- One of four propellers that lift a 550 g drone; this one turns anticlockwise, seen from above.
- Thrust: 1.4 N at 11,000 rpm in hover, and 3.1 N at 16,500 rpm for seconds, with 0.032 N m of torque.
- Motor: 24 mm across; its flat top is the datum. A 2 mm shaft stands 2 mm out of it. Two M2 threads, 2.6 mm deep, lie 6 mm apart across the shaft. The screws are M2 × 5 with 3.8 mm heads.
- Surroundings: a guard rail 69.4 mm from the axis, at 1 to 5 mm above the datum.
- Outdoor use, with dew and light rain.
- 120,000 a year, two on each drone.

At 69.4 mm to the rail, a radius of 65 leaves 4.3 mm at the blades' corners for flexing and a bent guard. The tips then run at 16,500 / 60 × 2π × 0.065 = 112 m/s.

Thin blades at that speed must keep their twist, so I choose glass-filled nylon, injection moulded in one piece. The two blades are widest, 17 mm seen from above, at 23 mm radius, and thin from 1.8 mm at the root to 0.8 at the tip. Pitch is about 73 mm over the outer half. Both edges keep a 0.5 mm land, which the mould can fill.

The hub is 12.4 mm across and 5 high. A 2.06 mm bore centres it on the shaft, and the screws drive it: 0.032 N m over 6 mm is 5.3 N each. Their heads sit on a 3 mm floor, so 2 mm of thread engages. Two pockets from below thin the hub.

The model, in CadQuery:

```python
"""Propeller CCW."""

import math
import cadquery as cq

PROP_HUB, PROP_H, PROP_SCREWS = 12.4, 5, 6
BLADE = [(4, 3.6, 4, -3.6, 1.4, 1.8), (9, 5.6, 4.3, -6.6, 0.9, 1.7), (15, 7.4, 4.5, -8.8, -0.9, 1.6),
         (23, 8.6, 4.6, -8.3, -1.5, 1.5), (35, 9.2, 4.6, -5.7, -0.3, 1.3), (49, 8.1, 4.5, -3.3, 1.8, 1.1),
         (58, 5.8, 4.3, -2.7, 2.6, 1), (62.5, 3, 3.9, -2.9, 2.8, 0.9), (65, -1, 3.3, -3.3, 2.9, 0.8)]
BLADE_EDGE = 0.5  # land on both edges


def tan(degrees):
    return math.tan(math.radians(degrees))


def peg(d, root, tip, draft=0.6):
    """A round boss or core pin along z: d across at its tip, wider toward its root."""
    radii = (d / 2 + abs(tip - root) * tan(draft), d / 2)[:: 1 if tip > root else -1]
    base = cq.Vector(0, 0, min(root, tip))
    return cq.Workplane(obj=cq.Solid.makeCone(*radii, abs(tip - root), base))


def bore(d, z0, z1):
    return cq.Workplane("XY", origin=(0, 0, z0)).circle(d / 2).extrude(z1 - z0)


def turned(points):
    """A solid of revolution from (radius, height) points."""
    return cq.Workplane("XZ").polyline(points).close().revolve(360, (0, 0, 0), (0, 1, 0))


def camber_line(row):
    """Leading edge, middle and trailing edge of a blade section."""
    _, y0, z0, y1, z1, _ = row
    return (y0, z0), ((y0 + y1) / 2, (z0 + z1) / 2 + 0.04 * (y0 - y1)), (y1, z1)


def blade_section(row):
    lifts = [t / 2 for t in (BLADE_EDGE, row[-1], BLADE_EDGE)]
    top, low = ([(y, z + lift * side) for (y, z), lift in zip(camber_line(row), lifts)] for side in (1, -1))
    return (
        cq.Workplane("YZ", origin=(row[0], 0, 0))
        .spline(top)
        .lineTo(*low[2])
        .spline([low[1], low[0]], includeCurrent=True)
        .close()
        .val()
    )


def make_propeller_ccw():
    blade = cq.Workplane(obj=cq.Solid.makeLoft([blade_section(row) for row in BLADE]))
    p = peg(PROP_HUB, 0, PROP_H).faces(">Z").edges().fillet(0.5)
    p = p.union(blade).union(blade.rotate((0, 0, 0), (0, 0, 1), 180))
    for x in (-PROP_SCREWS / 2, PROP_SCREWS / 2):
        p = p.cut(peg(3.9, PROP_H + 1, PROP_H - 2).translate((x, 0, 0)))
        p = p.cut(bore(2.1, 0, PROP_H).translate((x, 0, 0)))
    for y in (-3.6, 3.6):  # cored from below
        p = p.cut(peg(2.8, 0, PROP_H - 1.4, 1).translate((0, y, 0)))
    return p.cut(turned([(0, 0), (1.3, 0), (1.03, 0.3), (1.03, 2.3), (0, 2.3)]))  # on the 2 mm shaft


result = make_propeller_ccw()
```
